In an 8 mm bore, air at up to 10 bar pushes this piston 17.6 mm against a return spring. It carries a 6 x 1 nitrile O-ring. The rod's 2.45 mm shoulder seats 9.2 mm in front of the crown, with a 3.5 mm long M2 stud beyond it. The spring, 7.2 mm outside and 5.8 mm inside, bears 2.7 mm in front of the crown with up to 23 N. At full stroke, 13.3 mm remains between that face and the spring's far seat. The rod joint is tightened to 0.1 N m, and the ground rod must not be gripped. We need 1,200 a year, light and simple to make.

A short head seals, and a longer boss holds the rod and centres the spring. In 6061-T6 both come from one bar in the lathe.

The head is 7.94 mm across and 2.7 mm long. Its groove is 6.25 mm in diameter and 1.3 mm wide, so the ring has 0.875 mm of height and is squeezed by about 11%: enough to seal, without too much drag for the spring.

The boss is 5.3 mm across, which leaves 0.5 mm inside the coils. At 6.5 mm long it stays 6.8 mm from the spring's far seat at full stroke. It gives room for 4.8 mm of M2 thread to take the stud.

The rod can't be gripped, so the crown has a 2.55 mm hexagon socket, 1.5 mm deep, broached for a 2.5 mm key. Its pilot hole ends about 0.9 mm short of the tapped hole, so air cannot leak through.

The part in CadQuery (millimetres):

```python
"""Piston."""

from math import cos, radians, sin, tan
import cadquery as cq

LEAD_IN = 0.3
DRILL_POINT = 140
M2 = 2
M2_CORE = 1.6
BORE = 8
GLAND_W = 1.3
PISTON_GLAND_D = 6.25
PISTON_D, PISTON_L, PISTON_REAR_LAND = BORE - 0.06, 2.7, 0.7
BOSS_D, BOSS_L = 5.3, 6.5  # centres the spring
PISTON_TAP_L, PISTON_DRILL_L = 4.8, 5.5
KEY_AF, KEY_DEPTH = 2.55, 1.5  # socket in the crown for an ISO 2936 hexagon key of 2.5
KEY_PILOT_D, KEY_PILOT_L = 2.6, 2

top = PISTON_L + BOSS_L
point, key_point = [size / 2 / tan(radians(DRILL_POINT / 2)) for size in (M2_CORE, KEY_PILOT_D)]
pilot = [(0, KEY_PILOT_L + key_point), (KEY_PILOT_D / 2, KEY_PILOT_L), (KEY_PILOT_D / 2, LEAD_IN), (KEY_PILOT_D / 2 + LEAD_IN, 0)]
crown = [(PISTON_D / 2 - LEAD_IN, 0), (PISTON_D / 2, LEAD_IN)]
gland = [(PISTON_D / 2, PISTON_REAR_LAND), (PISTON_GLAND_D / 2, PISTON_REAR_LAND),
         (PISTON_GLAND_D / 2, PISTON_REAR_LAND + GLAND_W), (PISTON_D / 2, PISTON_REAR_LAND + GLAND_W)]
boss = [(PISTON_D / 2, PISTON_L), (BOSS_D / 2, PISTON_L), (BOSS_D / 2, top - LEAD_IN), (BOSS_D / 2 - LEAD_IN, top)]
tapped = [(M2 / 2, top), (M2 / 2, top - PISTON_TAP_L)]
drilled = [(M2_CORE / 2, top - PISTON_TAP_L), (M2_CORE / 2, top - PISTON_DRILL_L), (0, top - PISTON_DRILL_L - point)]

piston = (
    cq.Workplane("XZ")
    .polyline([*pilot, *crown, *gland, *boss, *tapped, *drilled])
    .close()
    .revolve(360, (0, 0, 0), (0, 1, 0))
)

key_corner = KEY_AF / 2 / cos(radians(30))
hexagon = [(key_corner * cos(radians(a)), key_corner * sin(radians(a))) for a in range(0, 360, 60)]
key_socket = cq.Workplane("XY").polyline(hexagon).close().extrude(KEY_DEPTH)

result = piston.cut(key_socket)
```
